The hollow foot of a bench robot is open underneath, and 48 V plugs and cables lie in it. We need a cover to keep them in while the arm is carried and bolted down.

Take the foot's axis as datum. The cover bears on a flat ring that lies 13 mm above the bench, inside a recess 180 mm across. The opening is 135 mm in diameter. On one side a pocket 26 mm wide, with 4 mm corner radii, extends it to 74 mm from the axis. Four M3 threads, 6 mm deep, sit on a 146 mm circle at 45° to that pocket.

Nothing may touch the bench. The only load is cables leaning on it. The fitter removes it from below with the arm on its side. 500 a year.

Cables leaning on it are hardly a load, so a flat disc will do. It is laser cut from 1.5 mm 5052 aluminium, which needs no tool and no paint, then tumbled so that its edge doesn't cut wires.

The pocket sets the diameter: its rounded corners reach √(9² + 70²) + 4 = 75 mm from the axis. At 160 mm across, the disc overlaps them by 5 mm and the round opening by 12.5 mm.

Four 3.4 mm holes on the 146 mm circle leave 5.3 mm to the edge. Disc and screw heads together take 1.5 + 3 = 4.5 mm of the 13 mm, so 8.5 mm remains above the bench.

The model, in OpenSCAD:

```openscad
// Foot cover.

$fn = 96;

CLEARANCE_M3 = 3.4;
COVER_D = 160;
COVER_PCD = 146;
COVER_THICK = 1.5;
eps = 0.01;

// Places on a bolt circle; without a start they straddle the x axis.
module circle_of(pcd, z, count, start = undef) {
    first = is_undef(start) ? 180 / count : start;
    for (k = [0 : count - 1])
        rotate([0, 0, first + 360 * k / count])
            translate([pcd / 2, 0, z])
                children();
}

module drill(d, depth) {
    translate([0, 0, -depth - eps])
        cylinder(d = d, h = depth + 2 * eps);
}

difference() {
    cylinder(d = COVER_D, h = COVER_THICK, $fn = 360);
    circle_of(COVER_PCD, COVER_THICK, 4)
        drill(CLEARANCE_M3, COVER_THICK);
}
```
